- Roof over the top wafer of an open cassette, to catch drips and dirt falling from a hoist. It takes no lifting load.
- Datum: its upper face, centred on the wafer axis.
- Above: a cross frame lies flat on that face, 116 mm front to back, with blind M3 threads at x ±150, y ±30.
- Sides: each side plate has a groove 2 mm deep, from 0.5 mm above the datum to 5.5 mm below it. The groove floors are 371 mm apart and run from y −198 to 190.
- Below: a 300 mm wafer in its frame, whose top is 11.8 mm under the datum. Nothing may hang into the frame's path.
- Washed in deionised water and dried at 60 °C.
- 300 a year in lots of some tens, at low cost.

This is a flat plate with four holes, so I laser cut it from 5 mm 6061-T6 sheet and leave the faces unmilled. Stock thickness has 1 mm of play in the 6 mm grooves, enough for sheet tolerance.

It is 370 mm wide. Each edge enters its groove by 1.5 mm and stops 0.5 mm short of the floor, so the cover never sets the distance between the side plates. It is 300 mm long, just the wafer's diameter, with no overhang at front and rear.

The four M3 screws come from below. Their countersinks are 7.7 mm across and sink the heads 0.5 mm, clear of the top frame. At x ±150, y ±30 they are centred 153 mm from the axis, so the 3.4 mm holes clear the wafer's edge by 1.3 mm, though the countersinks reach 0.9 mm over it. The holes are drilled and countersunk in a jig, the edges brushed and the plate anodised.

The part in build123d (millimetres):

```python
"""Cover plate. The underside is z = 0; the datum, the upper face, is z = 5."""

from build123d import *

SPAN = 367
HOUSING_DEPTH = 2
COVER_PLAY = 1
BASE_W = SPAN + 2 * HOUSING_DEPTH
COVER_W = BASE_W - COVER_PLAY
COVER_L = 300
COVER_T = 5
COVER_SCREW_GRID = (300, 60)
CLEARANCE = {3: 3.4, 4: 4.5, 5: 5.5}
FLAT_HEAD_D, FLAT_HEAD_SUNK = 6.72, 0.5
COUNTERSINK_D = FLAT_HEAD_D + 2 * FLAT_HEAD_SUNK
ON_FLOOR = (Align.CENTER, Align.CENTER, Align.MIN)


def corners(grid):
    return [(sx * grid[0] / 2, sy * grid[1] / 2) for sx, sy in ((-1, -1), (1, -1), (1, 1), (-1, 1))]


with BuildPart() as cover:
    Box(COVER_W, COVER_L, COVER_T, align=ON_FLOOR)
    with Locations(Rot(180, 0, 0)), Locations(corners(COVER_SCREW_GRID)):
        CounterSinkHole(CLEARANCE[3] / 2, COUNTERSINK_D / 2, counter_sink_angle=90)

result = cover.part
```
